The cast base of a robot arm has a hand opening on each side, through which the cables inside are reached. Each opening needs a removable closure that keeps out dust and splashes to IP54.

Datum: the centre of the opening.
- The opening is 160 mm wide and 92 mm high, in a flat cast face.
- That face reaches 116 mm to each side, 84 mm up and 78 mm down.
- Four M6 threads at (±93, ±57).
- A foam gasket, 2.4 mm thick when free, lies between. Washers round the screws stop it at 1.6 mm.
- The closure must press the gasket all round the opening.
- No load but a kick or a leaning tool.
- 1,000 a year.

A flat plate is enough, because the washers set the gasket's squeeze and the screws only have to hold the plate down. It measures 208 × 136 mm. That leaves a band 24 mm wide at the sides and 22 mm above and below for the gasket, and 11 mm from each screw's centre to the edge. It stays inside the cast face all round.

The longest stretch between screws is 186 mm. Steel DC01, 3.04 mm thick, spans it so that the foam doesn't bow the plate away from its seat, and it takes a kick.

The four holes are 7 mm for M6, so the plate goes on without forcing. Laser cutting makes outline and holes in one pass, with 4 mm corners, and powder coating protects the steel. With no bend, the same piece fits both sides.

The part in OpenSCAD (millimetres):

```openscad
/*
Side cover.

x runs across, z up and y out of the base. The centre of the opening is at x = 0, z = 78, and the back of the plate is drawn on the cast face, at y = 294; the washers in the gasket hold it 1.6 further out.
*/

$fn = 96;

function fourfold(u, v) = [[u, v], [-u, v], [-u, -v], [u, -v]];

SHEET = 3.04;
PORT_Y = 294;
OPENING_Z = 78;
COVER_SCREWS = fourfold(93, 57);  // x and z from the centre of the opening
SCREW_HOLE = 7;
SIDE_COVER = [208, 136];
CORNER = 4;

module outline() {
    offset(r = CORNER)
        offset(delta = -CORNER)
            square(SIDE_COVER, center = true);
}

module side_cover() {
    translate([0, PORT_Y + SHEET, OPENING_Z])
        rotate([90, 0, 0])
            linear_extrude(SHEET)
                difference() {
                    outline();
                    for (screw = COVER_SCREWS)
                        translate(screw)
                            circle(d = SCREW_HOLE);
                }
}

side_cover();
```
